- Safety latch of a port lock on a dive-camera adapter: at rest it bars a disc from turning; pressed, it frees it.
- Datum: the mounting face, z = 0, outward positive.
- Disc: 14.4 mm across, z = 0.5 to 2.0, centred 15 mm to one side, with a 7.7 mm wide round notch that ends 5.75 mm from its centre.
- Cover: rests on the mounting face, hollowed to z = 2.2 over disc and latch, round the latch 7.7 mm wide like the pocket below it; outer face at 8.5, 6 mm hole with a shallow finger dish.
- Pocket under the button: floor at z = −1.3, 7.7 mm wide, running on to the notch.
- Spring: 3.8 mm across, 10.8 free, 1.19 N/mm, standing on the pocket's floor.
- Pressed with a gloved finger, under 10 N; easy to spot.
- Salt water and sand. 600 a year.

The latch and the push button can be one piece. A 1.3 mm flange stops under the cover and carries a nose that reaches 1.2 mm into the disc's notch. Because the nose lies in a matching recess, the cover's at rest and the pocket when pressed, the button cannot rotate.

Pressing it 2.2 mm puts the flange on the pocket's floor with its top at z = 0, 0.5 mm below the disc.

A 4 mm bore, 5.8 mm deep, takes most of the spring. Fitted at 8 mm it gives 1.19 × 2.8 = 3.3 N, and 6.0 N when pressed. The stem is 5.8 mm across, which leaves 0.1 mm all round in its hole and a 0.9 mm wall.

I mill it from 6061-T6 and anodise it red, so the diver sees what to press. At rest its rounded top stands 0.5 mm proud of the cover.

The model, in OpenSCAD:

```openscad
// Button. z = 0 is the flange's underside, at rest 0.9 mm above the mounting face; the nose points along +x to the disc.

$fn = 96;

washer_t = 0.5;
disc_t = 1.5;
disc_play = 0.2;
button_d = 6;
button_top = 9;
button_travel = 2.2;
button_flange_d = 7.2;
button_flange_t = 1.3;
nose_l = 5.4;
button_bore = 4;
button_play = 0.1;
button_round = 1;
spring_l = 8;
recess_top = washer_t + disc_t + disc_play;
button_z = recess_top - button_flange_t;
button_seat = spring_l - button_travel;
eps = 0.01;

// The button's flange, whose nose reaches into the disc's notch.
module nosed(width) {
    hull()
        for (x = [0, nose_l])
            translate([x, 0])
                circle(d = width);
}

// A cylinder whose top edge is rounded.
module rounded_cylinder(r, h, round_r) {
    steps = $fn / 4;
    rotate_extrude()
        polygon(concat(
            [[0, 0], [r, 0]],
            [for (i = [0 : steps])
                let (a = 90 * i / steps)
                [r - round_r + round_r * cos(a), h - round_r + round_r * sin(a)]],
            [[0, h]]
        ));
}

module button() {
    difference() {
        union() {
            linear_extrude(button_flange_t)
                nosed(button_flange_d);
            rounded_cylinder(button_d / 2 - button_play, button_top - button_z, button_round);
        }
        translate([0, 0, -eps])
            cylinder(d = button_bore, h = button_seat + eps);
    }
}

button();
```
